Two small servo motors in a robot's arm each drive a belt, and each must slide to tighten it and then lock. One piece, the same for both, joins motor and arm.

From the motor's axis, with x along the belt:
- Motor: 40 mm square flange, 5 mm thick, with a 30 mm pilot 2.5 mm high and four M4 screws, 10 mm long, on a 46 mm circle at 45°. The screws go in from the motor's side.
- Arm: M4 threads at x −11 and 14, y ±37; in one place in a flat shelf, which is relieved at least 1.5 mm deep under the motor screws' tips, in the other on 7 mm hexagon pillars. Their screws have 9 mm washers.
- Travel: 2 mm each way along x.
- Walls round the shelf at y ±43.5 and x −25.5. Beside the pillars stands the other motor, its side at x 24.8 when both are in mid-travel.
- The belt pulls with up to 84 N, at most 17.5 mm from the motor's face. The motor weighs 0.7 kg.

Volume: 2,000 a year.

A flat plate does this, laser cut from S235 steel, 44 x 84 mm with 6 mm corners. It keeps 1.5 mm from the side walls and, at full travel, 1.5 mm from the end wall. On the pillars, its other end comes at full travel within 24.8 − (22 + 2) = 0.8 mm of the other motor in mid-travel. That motor's own slide can take 2 mm more, and the two would then overlap by 1.2 mm, so the plate as drawn misses its full travel there. Its edge at x 22 must be cut back by 2 mm between y −25 and 25. That leaves 24.8 − 2 − (20 + 2) = 0.8 mm at worst, and 1.7 mm of steel beside the motor's threads. Until then the other motor is tightened and locked first, and the gap is looked at before the plate on the pillars is locked.

Its thickness comes from the motor's screws. They thread into the plate itself, and 4 mm of steel gives an M4 screw one diameter of thread, without nuts that would foul the shelf. The tips stand 1 mm proud, within the shelf's reliefs. The same 4 mm takes the motor's 2.5 mm pilot. The belt's moment is small, 84 × 17.5 = 1.5 N m.

Four slots, 4.5 mm wide with 4 mm between their end centres, lie along the belt, so the motor slides straight as it is tightened. They are far enough out for the washers to clear the motor's flange.

The laser leaves the pilot hole and the thread holes under size. The 30 mm pilot is then bored and the holes tapped in one set-up, which keeps the motor centred. The plate is zinc plated.

CAD program (CadQuery, mm):

```python
"""Motor plate."""

import math
import cadquery as cq


def circle_of(count, diameter, start=0, centre=(0, 0)):
    """Evenly spaced places on a bolt circle."""
    turns = [math.radians(start + 360 * k / count) for k in range(count)]
    return [(centre[0] + diameter / 2 * math.cos(t), centre[1] + diameter / 2 * math.sin(t)) for t in turns]


def both_sides(*places):
    return [(x, side * y) for x, y in places for side in (1, -1)]


CLEAR = {3: 3.4, 4: 4.5, 5: 5.5, 6: 6.6, 8: 9}
SMALL_SERVO = {"pcd": 46, "screw": 4, "pilot": 30}
PLATE_SIZE = (44, 84)
PLATE_T = 4
PLATE_SLOTS = both_sides((-11, 37), (14, 37))
SLOT_TRAVEL = 4


def motor_screws(servo, x=0):
    return circle_of(4, servo["pcd"], 45, (x, 0))


plate = (
    cq.Workplane("XY")
    .box(*PLATE_SIZE, PLATE_T, centered=(True, True, False))
    .edges("|Z")
    .fillet(6)
    .faces(">Z")
    .workplane(origin=(0, 0, PLATE_T))
    .hole(SMALL_SERVO["pilot"])
    .pushPoints(motor_screws(SMALL_SERVO))
    .hole(SMALL_SERVO["screw"])
    .pushPoints(PLATE_SLOTS)
    .slot2D(SLOT_TRAVEL + CLEAR[4], CLEAR[4])
    .cutThruAll()
)

result = plate
```
